The turret of a desktop robot arm stands on a ring that holds its bearing. This part fills the height between that ring and the deck above. Angles are from the rear, about the turning axis.

- The faces above and below are flat and 12 mm apart. This height sets how far a servo's spline engages, so it must hold to 0.05 mm.
- Three M4 screws pass through at radius 26, at 60, 180 and 300 degrees, and clamp the stack.
- Two 3 mm dowels pass through at radius 24.6, at 120 and 240 degrees. They line up the bearing ring with the deck.
- A fixed hub, 35 mm across, stands inside and must not be touched.
- It carries about 8 N of weight and 1.2 N m of tilt, but no driving torque.
- Make 1,000 a year.

This ring only has to keep two faces apart, so its thickness is the one size that matters. It is routed from 12.7 mm PVC sheet and faced to 12.

The 37.5 mm bore clears the hub by 1.25 mm all round. The outside is 56.6 mm across, with a lobe of 5 mm radius at each screw. That leaves 2.9 mm of wall outside the 4.1 mm screw holes without making the whole ring larger. The corners beside the lobes have a 3.2 mm radius, so a 6 mm cutter can run round the outline.

The dowel holes are 3.1 mm, deliberately loose. The dowels must locate the parts above and below, and a third close hole between them would only fight the other two.

The model, in OpenSCAD:

```openscad
// Spacer ring.

$fn = 180;
eps = 0.01;

THICK = 12;
BROAD_R = 3.2;  // inside corners of the drum, for a 6 mm cutter
LEAD_IN = 0.3;
M4_PIVOT = 4.1;
DOWEL_WAY = 3.1;
DRUM_D = 56.6;
DRUM_SCREW_R = 26;
DRUM_LOBE_R = 5;
DRUM_BORE = 37.5;
DRUM_DOWEL_R = 24.6;

function polar(radius, angle) = [radius * cos(angle), radius * sin(angle)];

DRUM_DOWELS = [for (a = [120, 240]) polar(DRUM_DOWEL_R, a)];
DRUM_HOLES = [for (a = [60:120:300]) polar(DRUM_SCREW_R, a)];

module discs(radius, centres) {
    for (p = centres)
        translate(p)
            circle(radius);
}

// Through holes along z.
module drill(diameter, centres) {
    translate([0, 0, -eps])
        linear_extrude(THICK + 2 * eps)
            discs(diameter / 2, centres);
}

// Fitting holes with a lead-in, from the face at z = 0.
module bore(diameter, centres) {
    drill(diameter, centres);
    for (p = centres)
        translate([p[0], p[1], -eps])
            cylinder(h = LEAD_IN + eps, r1 = diameter / 2 + LEAD_IN + eps, r2 = diameter / 2);
}

module drum_plan() {
    offset(r = -BROAD_R)
        offset(delta = BROAD_R) {
            circle(d = DRUM_D);
            discs(DRUM_LOBE_R, DRUM_HOLES);
        }
}

module spacer_ring() {
    difference() {
        linear_extrude(THICK)
            drum_plan();
        drill(DRUM_BORE, [[0, 0]]);
        drill(M4_PIVOT, DRUM_HOLES);
        bore(DOWEL_WAY, DRUM_DOWELS);
    }
}

spacer_ring();
```
